Below the nose of a spraying drone hang a tilting camera of 0.15 kg, a stereo camera of 0.07 kg and two rod aerials of 15 g each. One carrier holds them on the frame's front crossbeam.

Measured from the row of screws under that beam:
- beam underside, tilted 7.5° up toward the nose, with four M5 screws at ±20 and ±55 mm;
- a level seat for the units, 2 mm above the row;
- tilting camera 108 mm ahead, two M4 screws at ±14 mm; its cable and its coax come down through the carrier beside it, at about ±50 mm;
- stereo camera 160 mm ahead, two M4 screws at ±16 mm;
- aerials 86 mm ahead at ±108 mm, one M4 screw each.

The units' screws go in from above. A hard landing doubles the weights. The rotors have two blades each and turn at up to 2500 rpm; they shake it once a turn, at up to 42 Hz, and twice a turn, at up to 83 Hz. Both cameras need a still seat. Spray and wash water reach it. 30,000 a year.

The load is light: 0.25 kg, or 5 N in a hard landing, at most 160 mm out, so under 0.8 N m at the beam. A flat sheet carries that, and the 0.6 N m that its own 0.44 kg adds, without the tool cost of a casting.

The cameras' still seat sets the thickness, 6 mm. The units' weight lies on average 120 mm ahead of the screws, where a strip 140 mm wide and 2 mm thick has a stiffness of 3 × 70,000 × 93 / 120³ = 11 N/mm. With 0.25 kg on it, that would swing at about 34 Hz, or 2000 rpm, which is inside the rotors' range. A 4 mm sheet, with half its own weight counted, would swing at about 76 Hz, still short of the blades' 83 Hz. At 6 mm the sheet is 27 times as stiff as at 2 mm, about 300 N/mm, and with half its own weight counted, 0.5 kg in all, it swings at about 120 Hz, clear of the blades' 83 Hz. That adds 0.3 kg to what a 2 mm sheet would weigh.

The beam's tilt makes up for the thickness: with the bend 61.6 mm ahead of the beam screws, the seat lies at its height. All the screws are 12 mm long, and reach 6 mm past the sheet. The sheet's top is 4 mm higher than a 2 mm sheet's would be, so I ask the harness's designer to lead the battery feeder, which passes over the left edge near the bend, 4 mm higher there.

I stamp it from 5052-H32, 6 mm thick, which bends without cracking and resists fertiliser under its paint. A single bend of 7.5° at a 10 mm radius turns the beam's tilt into a level seat.

The outline follows the units. It is 140 mm wide at the bend, spreads to 240 mm where the aerials hang, and narrows to 80 mm at the front edge, just past the stereo camera. Two windows, 30 × 24 mm, are cut beside the tilting camera for its cable and its coax. The holes are 5.5 mm for the M5 screws and 4.5 mm for the M4, so the units can be set straight before they are tightened. They are drilled, as punches thinner than the sheet would soon break. Behind the bend, 78 mm of sheet runs back at the beam's tilt, and about 40 mm of it lies against the beam.

The part in build123d (millimetres):

```python
"""Lower shelf. A level plate in the nose, bent once to lie under the leaning crossbeam.

X forward, Z up. The origin is on the level plate's underside at the bend, 61.6 mm ahead of the row of beam screws and 2 mm above it.
"""

import math
from collections import namedtuple
from build123d import *

FRONT_HINGE = (340, 238, 482)
HINGE_LEAN = 7.5  # the crossbeam's tilt, up toward the nose
CROSS_H = 64
CROSS_X = -20
SHEET_T = 6  # keeps the cameras' swing above the blades' 83 Hz
SHEET_R = 10
SHELF_BEND_X, SHELF_FLAP = 40, 78  # the lower shelf's; so far forward, the beam's tilt makes up for the sheet's thickness
RADAR_X = 424
LAMP_Y = 114
MODULE_SCREWS = [(x, y) for x in (-46, 46) for y in (-22, 22)]
CLINCH_HOLE = 4.2  # for a self-clinching M3 nut
CUT, X, Y, Z = Mode.SUBTRACT, Vector(1, 0, 0), Vector(0, 1, 0), Vector(0, 0, 1)


def plane(origin=(0, 0, 0), z=Z, x=None):
    z = Vector(z).normalized()
    x = Vector(x) if x is not None else (X if abs(z.X) < 0.9 else Y)
    return Plane(origin, x_dir=x - z * x.dot(z), z_dir=z)


def at(origin=(0, 0, 0), z=Z, x=None):
    return Location(plane(origin, z, x))


def point(place, *p):
    return (place * Pos(*p)).position


def outline(points, radius=0):
    """A polygon with round corners; a third number is that corner's own radius."""
    if sum(a[0] * b[1] - b[0] * a[1] for a, b in zip(points, [*points[1:], points[0]])) < 0:
        points = points[::-1]
    face = Face(Wire.make_polygon([p[:2] for p in points]))
    radii = {p[:2]: p[2] if len(p) > 2 else radius for p in points}
    for r in sorted(set(radii.values()) - {0}):
        face = face.fillet_2d(r, [v for v in face.vertices() if any(q == r and math.dist(p, (v.X, v.Y)) < 1e-5 for p, q in radii.items())])
    return face


def rect(length, width, radius=0, x=0, y=0):
    return outline([(x + a * length / 2, y + b * width / 2) for a, b in ((-1, -1), (1, -1), (1, 1), (-1, 1))], radius)


def disc(d, x=0, y=0):
    return Face(Wire.make_circle(d / 2, Plane((x, y, 0))))


def prism(shape, start, end, draft=0, on=Location()):
    """The shape drawn from one level to another, narrowing by the draft as it goes."""
    solid = Solid.extrude_taper(shape, Z * abs(end - start), draft) if draft else Solid.extrude(shape, Z * abs(end - start))
    return (solid if end > start else solid.mirror(Plane.XY)).moved(on * Pos(0, 0, start))


def pad(shape, start, end, draft=0, on=Location()):
    add(prism(shape, start, end, draft, on))


def pocket(shape, start, end, draft=0, on=Location()):
    add(prism(shape, start, end, draft, on), mode=CUT)


FRONT = Pos(FRONT_HINGE[0], 0, FRONT_HINGE[2]) * Rot(0, -HINGE_LEAN, 0)
FLIP = Rot(180, 0, 0)
ALONG = at(z=X, x=Y)
FLAP = Pos(0, 0, -SHEET_R) * Rot(0, -HINGE_LEAN, 0) * Pos(0, 0, SHEET_R)
UPPER_SHELF = FRONT * Pos(SHELF_BEND_X, 0, CROSS_H / 2) * FLAP.inverse()
LOWER_SHELF = FRONT * Pos(SHELF_BEND_X, 0, -CROSS_H / 2 - SHEET_T) * FLAP.inverse()
SHELF_SCREWS = {shelf: [(CROSS_X - SHELF_BEND_X, s * y) for y in ys for s in (1, -1)] for shelf, ys in (("upper", (72, 112)), ("lower", (20, 55)))}


def on_shelf(shelf, x, y=0):
    """A place on the upper shelf's top or, turned over, on the lower shelf's underside."""
    return Pos(x, y, UPPER_SHELF.position.Z + SHEET_T) if shelf == "upper" else Pos(x, y, LOWER_SHELF.position.Z) * FLIP


Unit = namedtuple("Unit", "shelf x y screws")
NOSE_UNITS = {"Front radar": [Unit("upper", RADAR_X, 0, [(a, b) for a in (-22, 22) for b in (-22, 22)])],
              "Radio module": [Unit("upper", 408, -94, [(-35, 0), (35, 0)])],
              "Upper stereo camera": [Unit("upper", 486, 0, [(0, -20), (0, 20)])],
              "Left lamp": [Unit("upper", 497, LAMP_Y, [(0, -14), (0, 6)])],
              "Right lamp": [Unit("upper", 497, -LAMP_Y, [(0, -6), (0, 14)])],
              "Lower stereo camera": [Unit("lower", 484, 0, [(0, -16), (0, 16)])],
              "Camera gimbal": [Unit("lower", 432, 0, [(0, -14), (0, 14)])],
              "Rod aerial": [Unit("lower", 410, s * 108, [(0, 0)]) for s in (1, -1)]}
AVIONICS_MODULE = on_shelf("upper", 408, 94) * Rot(0, 0, 180)
SHELF_PLAN = {"upper": [(130, 0), (130, 156)], "lower": [(70, 0), (70, 5), (120, 11), (120, 39), (60, 69), (40, 109)]}  # half width, reach
SHELF_WINDOWS = {"upper": [(22, 40, 8, 128, s * 68) for s in (1, -1)], "lower": [(30, 24, 8, 47, s * 52) for s in (1, -1)]}


def shelf_holes(shelf):
    """Holes for the units' screws and the module's nuts, in the shelf's own coordinates."""
    own = (UPPER_SHELF if shelf == "upper" else LOWER_SHELF).inverse()
    holes = [(4.5, *tuple(point(own * on_shelf(shelf, u.x, u.y), *s))[:2]) for units in NOSE_UNITS.values() for u in units if u.shelf == shelf for s in u.screws]
    return holes + [(CLINCH_HOLE, *tuple(point(own * AVIONICS_MODULE, *s))[:2]) for s in MODULE_SCREWS if shelf == "upper"]


def shelf_outline(shelf, start=0):
    half = [(x or start, y, 5 if x else 0) for y, x in SHELF_PLAN[shelf]]
    return half + [(x, -y, r) for x, y, r in half[::-1]]


shelf = "lower"

width = 2 * SHELF_PLAN[shelf][0][0]
with BuildPart() as plate:
    pad(outline(shelf_outline(shelf)), 0, SHEET_T)
    revolve(rect(width, SHEET_T, 0, 0, SHEET_T / 2).moved(ALONG), Axis((0, 0, -SHEET_R), -Y), HINGE_LEAN)
    pad(outline([(0, -width / 2), (0, width / 2), (-SHELF_FLAP, width / 2, 5), (-SHELF_FLAP, -width / 2, 5)]), 0, SHEET_T, on=FLAP)
    for x, y in SHELF_SCREWS[shelf]:
        pocket(disc(5.5, x, y), 0, SHEET_T, on=FLAP)
    for shape in (*[disc(*hole) for hole in shelf_holes(shelf)], *[rect(*w) for w in SHELF_WINDOWS[shelf]]):
        pocket(shape, 0, SHEET_T)

result = plate.part
```
